On the upright 25 mm shaft that slews a robot's arm, a worm wheel hangs below a ball bearing, and something must keep the two at their distance while turning with the shaft. The gap from the bearing's inner ring to the wheel's hub is 9 mm, of which a shim of about 0.5 mm, chosen on fitting, takes up the end play. The inner ring is 32 mm across where it faces the gap, and the parts beyond it stand still; at peak the worm's mesh pushes along the shaft with about 300 N, in a greased and sealed space, and 40 robots a year need one each.

A plain ring does this, turned and bored from bar in one chucking so that its faces are parallel. It is 8.5 mm long, which leaves the last 0.5 mm to the shim.

The outside is 30 mm. That stays 1 mm inside the inner ring's edge all round, so the spacer can't rub on the bearing's still parts. The bore is 25.1, which slides over the shaft by hand and still sits centrally enough. The section left is 212 mm², so 300 N presses it with 1.4 MPa, and strength decides nothing. 303 stainless turns freely and needs no plating. Edges are broken by 0.3 mm so that the faces seat flat.

CAD program (CadQuery, mm):

```python
"""Yaw spacer."""

import cadquery as cq

SETTING_SHIM = 0.5  # DIN 988, chosen on fitting to take up the end play
HULL_TOP = 170
PLATE_T = 8
DECK_Z = HULL_TOP - PLATE_T
JOINT_D = 25
WHEEL_FROM = 4
SPACER_D = 30
YAW_BEARING_Z = 167

outside = SPACER_D
inside = JOINT_D + 0.1
length = YAW_BEARING_Z - DECK_Z + WHEEL_FROM - SETTING_SHIM
edge = 0.3

result = (
    cq.Workplane("XY")
    .circle(outside / 2)
    .circle(inside / 2)
    .extrude(length)
    .edges("%CIRCLE")
    .chamfer(edge)
)
```
